- Edge trim for the short end of a mobile robot's deck: it covers the plate's edge and takes knocks from trolleys and shoes.
- Datum: underside of the deck, at the edge of a recess in its outline.
- Deck: 7.94 mm plate. The recess is 25 mm deep, 450 mm long at its floor and 500 mm at its mouth, with 45° shoulders.
- Threads in the deck: M5, 9 mm in from the recess's edge, 130 mm to each side of the middle.
- Below: a removable hatch whose top edge is 24 mm under the datum and whose face is 5 mm outside the recess's edge.
- Limits: not above the deck's top, not beyond the recess's mouth.
- Indoors, 1,000 a year.

The section is the same from end to end, so the trim is an extruded ABS profile, sawn at 45° to match the recess's shoulders and drilled. It is 498.8 mm long at the outside, with 0.3 mm of gap to the deck's edge.

The knocks fall on a hollow box 24.7 mm wide and 29 mm high. Its 3 mm walls can give a little, and its upper outer edge is rounded to 12 mm so that things slide off. The top lies 2 mm below the deck's surface. The bottom ends 1 mm above the hatch, whose face it overhangs by 20 mm, so the trim meets a trolley first.

A lip 4.5 mm thick reaches 18 mm under the deck, and two screws hold it from below, out of sight. The holes are 6 mm for M5, which leaves half a millimetre each way to centre the trim between its shoulders.

CAD program (CadQuery, mm):

```python
"""End rim. Heights count from the floor: the deck's underside is at z = 312.06. The recess's edge is at y = 0, and +y points outward."""

import cadquery as cq

T8 = 7.94
SKIN = 3


def both(v, about=0):
    return (about - v, about + v)


DECK_Z = 320
RIM_Z = 289
RIM_TOP = 318
FRAME_TOP = DECK_Z - T8
RIM_W, RIM_R, RIM_LIP, RIM_LIP_T, RIM_GAP = 25, 12, 18, 4.5, 0.3
NOTCH_Y = 225
END_RIM_SCREWS = both(130)


def bar(corners, length):
    """A polygon of (y, z) or (y, z, radius) corners, extruded by length to either side of x = 0."""
    body = cq.Workplane("YZ").polyline([c[:2] for c in corners]).close().extrude(length, both=True)
    for y, z, r in (c for c in corners if len(c) == 3):
        body = body.edges(cq.selectors.NearestToPointSelector((0, y, z))).fillet(r)
    return body


RIM_SECTION = [(RIM_GAP, RIM_Z), (RIM_W, RIM_Z, 2), (RIM_W, RIM_TOP, RIM_R), (RIM_GAP, RIM_TOP), (RIM_GAP, FRAME_TOP),
               (-RIM_LIP, FRAME_TOP), (-RIM_LIP, FRAME_TOP - RIM_LIP_T), (RIM_GAP, FRAME_TOP - RIM_LIP_T, 1.5)]
RIM_VOID = [(RIM_GAP + SKIN, RIM_Z + SKIN, 1.5), (RIM_W - SKIN, RIM_Z + SKIN, 1.5), (RIM_W - SKIN, RIM_TOP - SKIN, RIM_R - SKIN), (RIM_GAP + SKIN, RIM_TOP - SKIN, 1.5)]

half = NOTCH_Y - 2 * RIM_GAP

# The ends are mitred at 45 degrees
mitre = (
    cq.Workplane("XY", origin=(0, 0, RIM_Z))
    .polyline([(half - 30, -30), (half + 30, 30), (-half - 30, 30), (-half + 30, -30)])
    .close()
    .extrude(RIM_TOP - RIM_Z)
)

result = (
    bar(RIM_SECTION, half + RIM_W)
    .cut(bar(RIM_VOID, half + RIM_W))
    .intersect(mitre)
    .copyWorkplane(cq.Workplane("XY", origin=(0, 0, FRAME_TOP)))
    .pushPoints([(x, -RIM_LIP / 2) for x in END_RIM_SCREWS])
    .hole(6)
)
```
